Ground crew steady a drone's slung cargo with a line, and need a place on the landing gear to tie it. The lug doesn't carry the cargo.

- It goes under a gear beam 45 mm wide, on two M4 rivet nuts 24 mm apart across the beam, whose heads stand 0.5 mm proud of it. The datum is midway between them.
- The line's shackle needs a 9 mm hole, 42 mm from the datum, clear of the beam's side.
- Pull: 200 N, worst straight down.
- The beam's lattice leaves a solid strip at least 18 mm wide there.
- Wet and muddy use, with steel shackles rubbing in the hole.
- 200 a year.

A flat strip does the job: 18 wide, 3 thick, with two 4.5 holes for the screws and the 9 mm eye.

A pull straight down bends it at the outer screw, 30 mm from the eye. There 200 N x 30 mm on the 13.5 mm left beside the hole gives about 300 MPa. Soft aluminium sheet would bend. Hardened 420 stainless holds it with plenty in hand, and its hard edge resists a steel shackle.

The strip runs 20 past the datum on the far side, to take the inner screw with 8 to spare. A pull straight down presses it up against the inner rivet nut's head, and the outer screw carries 200 N x 54 mm / 24 mm = 450 N, which is little for an M4. Beyond the eye, the tip turns up by 40°.

It is laser-cut, bent once while soft, then hardened and painted.

The model, in CadQuery:

```python
"""Tie lug. A payload's lead or steadying line is tied to it; it doesn't carry the cargo.

The origin is on the strip's underside, 3 below the rivet nuts' heads and midway between them; y points to the eye, and z up to the beam."""

import math
import cadquery as cq

CLEAR = {3: 3.4, 4: 4.5, 5: 5.5, 6: 6.6, 8: 9}


def polar(radius, angle):
    return radius * math.cos(math.radians(angle)), radius * math.sin(math.radians(angle))


LUG_SCREWS = (-12, 12)
LUG_T = 3

LUG_W, LUG_START, LUG_EYE = 18, -20, 42
LUG_STRAIGHT, LUG_BEND, LUG_INSIDE, LUG_END = 82, 40, 5, 15


def on_bend(radius, angle):
    """A point of the bend in the yz plane, at an angle from the bend's start."""
    y, z = polar(radius, angle - 90)
    return LUG_START + LUG_STRAIGHT + y, LUG_INSIDE + LUG_T + z


result = (
    cq.Workplane("YZ")
    .moveTo(LUG_START, 0)
    .lineTo(LUG_START + LUG_STRAIGHT, 0)
    .threePointArc(on_bend(LUG_INSIDE + LUG_T, LUG_BEND / 2), on_bend(LUG_INSIDE + LUG_T, LUG_BEND))
    .polarLine(LUG_END, LUG_BEND)
    .polarLine(LUG_T, LUG_BEND + 90)
    .polarLine(LUG_END, LUG_BEND + 180)
    .threePointArc(on_bend(LUG_INSIDE, LUG_BEND / 2), on_bend(LUG_INSIDE, 0))
    .lineTo(LUG_START, LUG_T)
    .close()
    .extrude(LUG_W / 2, both=True)
    .copyWorkplane(cq.Workplane("XY", origin=(0, 0, LUG_T)))
    .pushPoints([(0, y) for y in LUG_SCREWS])
    .hole(CLEAR[4], LUG_T)
    .pushPoints([(0, LUG_EYE)])
    .hole(9, LUG_T)
)
```
